- Sliding blade of a rotary vane vacuum pump. Two identical ones face each other across the rotor and sweep gas round the chamber at 1430 rpm, day and night.
- Chamber: honed iron bore, 128 mm across and 136 mm long. Its centre is 9 mm below the shaft.
- Rotor: 109.9 mm across, with slots 10 mm wide that end 18 mm from the axis.
- Four springs, 6.4 mm across, push the two vanes apart, at 16 and 48 mm either side of the middle. Each pushes with 7 N at full reach and up to 8 N elsewhere in the turn.
- Each spring runs on a steel pin, 4 mm across and 80 mm long. Each vane holds two of the four pins, 8 mm deep.
- Load: up to 0.1 N/mm² of gas pressure on one side.
- Surroundings: oil to 80 °C, and water vapour.
- 2,000 a year.

The vane rubs on iron without a break, so it should be light and run well in oil. Phenolic laminate does both. This vane weighs about 65 g. At full reach its middle is 55 mm from the axis, and being turned back inward there counts as another 10 mm, so its mass presses on the bore with 0.065 × 0.065 × 150² = 95 N. The springs add 4 × 7 = 28 N and its two pins about 9 N, which makes 132 N. A steel one would press over four times as hard.

It is 36 mm deep. At the top of the turn its back edge is 55 − 36 = 19 mm from the axis, 1 mm clear of the slot's bottom. At the bottom it stands 18 mm out and 18 mm stays in the slot. Gas then bends it with 0.1 × 18² / 2 = 16 N mm per mm of length, about 1 N/mm² at 9.9 mm thick.

Laminate swells with heat and damp, so the length is 135.55 mm, 0.45 mm short of the chamber. The tip's edges are rounded to 4 mm, as its angle to the bore changes.

Four 7 mm pockets hold the springs. Every second one continues as a pin seat. Turned to face its twin, the same vane offers the other two, so one part serves both sides.

CAD program (CadQuery, mm):

```python
"""Long vane. x starts at its back edge, which is 19 to 37 mm from the shaft's axis, and runs to the tip."""

import cadquery as cq

STAGE_1 = 136
STAGE_2 = 34
RUN_FIT = 0.05
SLOT_W = 10
VANE_H = 36
VANE_TIP = 4
SPRING_HOLE = 7
SPRING_POCKET = 10
PIN_D = 4
PIN_SEAT = 8
VANE_PLAY = {STAGE_1: 0.45, STAGE_2: 0.15}  # laminate grows more than iron when warm or damp
SPRINGS = {STAGE_1: (-48, -16, 16, 48), STAGE_2: (-8, 8)}  # from the middle of the stage
VANE_T = SLOT_W - 2 * RUN_FIT


def vane_holes(length):
    """Every second pocket holds a guide pin; the facing vane holds the others."""
    spring_pockets = (
        cq.Workplane("YZ")
        .pushPoints([(0, z) for z in SPRINGS[length]])
        .circle(SPRING_HOLE / 2)
        .extrude(SPRING_POCKET)
    )
    pin_seats = (
        cq.Workplane("YZ")
        .pushPoints([(0, z) for z in SPRINGS[length][::2]])
        .circle(PIN_D / 2)
        .extrude(SPRING_POCKET + PIN_SEAT + 1)
    )
    return spring_pockets.union(pin_seats)


length = STAGE_1

vane = (
    cq.Workplane("XY")
    .box(VANE_H, VANE_T, length - VANE_PLAY[length], centered=(False, True, True))
    .edges("|Z and >X")
    .fillet(VANE_TIP)
    .cut(vane_holes(length))
)

result = vane
```
